Terminal for the earth lead on a wind turbine's steel pole. A 6 mm² copper lead runs from here to an earth rod.

- The pole is 76.1 mm outside with a 5 mm wall. A radial hole of 8 mm, 340 mm above its lower end, takes this part.
- Measured outward from the pole's surface, the terminal must offer a flat contact face, clear of whatever joins it to the curved wall.
- On that face go an M6 ring lug 1 mm thick, a washer 12 mm across and 1.6 mm thick, and an M6 lock nut 7 mm high.
- The connection to the pole must be permanent and conduct well.
- The pole is galvanised and powder coated after this part is on it. The contact face must end up as bare metal, and stay sound in rain for years.
- The only loads are the nut's tightening and a tug on the lead.
- Yearly need: 2,000.

Bare metal that must stay sound in the rain points to stainless steel. 304 needs no coating and can be welded to the pole, so the part is simply masked while the pole is galvanised and painted. It is round throughout, and is turned from bar.

A 7.9 mm pilot, 5 mm long, drops into the 8 mm hole and holds the stud in place for welding. It is as long as the wall is thick, so it doesn't stick out inside.

The boss is 16 mm across and 8 mm high. Its height lifts the contact face off the curved wall and its weld, and its width carries the whole 12 mm washer.

Lug, washer and nut stack up to 1 + 1.6 + 7 = 9.6 mm. The M6 thread stands 16 mm out of the boss, so the lock nut engages fully with about 6 mm to spare. A 0.6 mm chamfer starts the nut.

The model, in build123d:

```python
"""Earth stud."""

from build123d import *

POLE_WALL = 5
EARTH_PILOT_D, EARTH_BOSS_D, EARTH_BOSS_H, EARTH_STUD_D, EARTH_STUD_L = 8, 16, 8, 6, 16
PILOT_PLAY = 0.1


def half_section(*corners):
    """The half section of a round piece, from corners (diameter, z) or (diameter, z, radius)."""
    with BuildSketch(Plane.XZ, mode=Mode.PRIVATE) as section:
        Polygon(*[(d / 2, z) for d, z, *_ in corners], align=None)
        for d, z, *radius in corners:
            if radius:
                fillet(section.vertices().sort_by_distance((d / 2, z, 0))[0], radius[0])
    return section.sketch


top = EARTH_BOSS_H + EARTH_STUD_L
with BuildPart() as stud:  # M6, for a ring lug
    revolve(half_section((0, -POLE_WALL), (EARTH_PILOT_D - PILOT_PLAY, -POLE_WALL), (EARTH_PILOT_D - PILOT_PLAY, 0), (EARTH_BOSS_D, 0),
                         (EARTH_BOSS_D, EARTH_BOSS_H), (EARTH_STUD_D, EARTH_BOSS_H), (EARTH_STUD_D, top), (0, top)), Axis.Z)
    chamfer(stud.edges().sort_by(Axis.Z)[-1], EARTH_STUD_D / 10)

result = stud.part
```
